- Job: inside a driven wheel hub, keep the gears' grease away from the motor and brake next to them. The part turns with the hub at 57 rpm.
- Datum: the wheel's axis and middle plane; z grows toward the gears.
- Hub: bore 218 mm, open toward the motor, with a shoulder at z -15 that narrows it to 215. A cover's spigot, from radius 104.5 outward, ends at z -19.
- Seal to be carried: lip seal 35 x 47 x 7. It runs on a 35 mm sleeve that ends at z 9.5 and turns the other way at 1,083 rpm.
- Motor side: the rotor reaches z -6 out to radius 80; screw heads reach z -0.35 out to radius 25.4.
- Gear side: planet gears start at z 11, pin heads at z 8.3 between radii 49 and 71.
- Load: seal drag only.
- Needed: 100 a year.

The seal's lip rubs at π x 0.035 x 1,140 / 60 = 2.1 m/s, so its seat must run true to the hub. That rules out a plain pressed disc. I turn the part from a sawn disc of 6061 and cut rim and seal seat in one chucking, from the motor side.

The seal sits from z 1 to 8, against a lip of 42 mm bore. Its hub is 53 mm across and ends at z 9.5, which leaves 1.5 mm to the gears and 1.35 mm to the screw heads.

With almost no load, the web can be 1.8 mm thick, measured along the axis. It is a shallow cone that passes the rotor's edge with 2.8 mm to spare and then drops steeply to the shoulder. The rim is 3.8 mm long and ends 0.2 mm short of the spigot. It is 0.12 mm smaller than the bore, a gap for adhesive, which seals and holds at once.

CAD program (build123d, mm):

```python
"""Partition. Turns with the shell, and keeps the gears' grease from brake and motor."""

import math
from build123d import *

WIDE_BOND = 0.12  # gap for adhesive, on the diameter
LEAD = 0.5  # lead-in chamfer
SHELL_BORE = 218
SHELL_STOP = (107.5, -15)  # radius and face of the partition's shoulder
SPIGOT_END = 19
SEAL = (35, 47, 7)
PARTITION_SEAL_Z = 1
PARTITION_T = 1.8
PARTITION_WEB = [(30, PARTITION_SEAL_Z), (84, -3.5), (106, SHELL_STOP[1] - PARTITION_T)]  # its dry side
PARTITION_HUB = (42, 53, 9.5)  # bore, diameter, end


def corners(points):
    """Works a closed list of corners out to (u, v, r), where r is the arc that ends there (anticlockwise above 0).
    A corner's third number is its radius, or its chamfer if below 0."""
    path = []
    for before, here, after in zip([points[-1], *points], points, [*points[1:], points[0]]):
        size = here[2] if len(here) > 2 else 0
        if not size:
            path.append((here[0], here[1], 0))
            continue
        at = Vector(*here[:2])
        back, on = (Vector(*before[:2]) - at).normalized(), (Vector(*after[:2]) - at).normalized()
        reach = -size if size < 0 else size / math.tan(math.acos(back.dot(on)) / 2)
        a, b = at + back * reach, at + on * reach
        path += [(a.X, a.Y, 0), (b.X, b.Y, math.copysign(size, on.cross(back).Z) if size > 0 else 0)]
    return path


def outline(points, plane=Plane.XY):
    """The face inside the corners."""
    path, edges = corners(points), []
    for (u0, v0, _), (u1, v1, r) in zip([path[-1], *path], path):
        a, b = Vector(u0, v0), Vector(u1, v1)
        if r:
            bulge = math.copysign(abs(r) - math.sqrt(r * r - (b - a).length ** 2 / 4), r)
            edges.append(Edge.make_three_point_arc(a, (a + b) / 2 + (b - a).normalized().cross(Vector(0, 0, bulge)), b))
        elif (b - a).length > 1e-6:
            edges.append(Edge.make_line(a, b))
    face = Face(Wire(edges))
    return plane * (face if face.normal_at().Z > 0 else -face)


def section(points):
    """Half section (radius, z) of a round piece."""
    return outline(points, Plane.XZ)


PARTITION_R = (SHELL_BORE - WIDE_BOND) / 2
PARTITION_END = 0.2 - SPIGOT_END  # the inner cover's spigot stands behind it
PARTITION_DRY = [(PARTITION_WEB[-1][0], PARTITION_END), *PARTITION_WEB[::-1], (SEAL[1] / 2, PARTITION_SEAL_Z, -LEAD), (SEAL[1] / 2, PARTITION_SEAL_Z + SEAL[2]), (PARTITION_HUB[0] / 2, PARTITION_SEAL_Z + SEAL[2])]
PARTITION_WET = [(PARTITION_R, SHELL_STOP[1], -LEAD), *[(r, z + PARTITION_T) for r, z in PARTITION_WEB[::-1]], (PARTITION_HUB[1] / 2, PARTITION_SEAL_Z + PARTITION_T, 1), (PARTITION_HUB[1] / 2, PARTITION_HUB[2])]

with BuildPart() as partition:
    revolve(section([(PARTITION_R, PARTITION_END), *PARTITION_WET, (PARTITION_HUB[0] / 2, PARTITION_HUB[2]), *PARTITION_DRY[::-1]]), Axis.Z)

result = partition.part
```
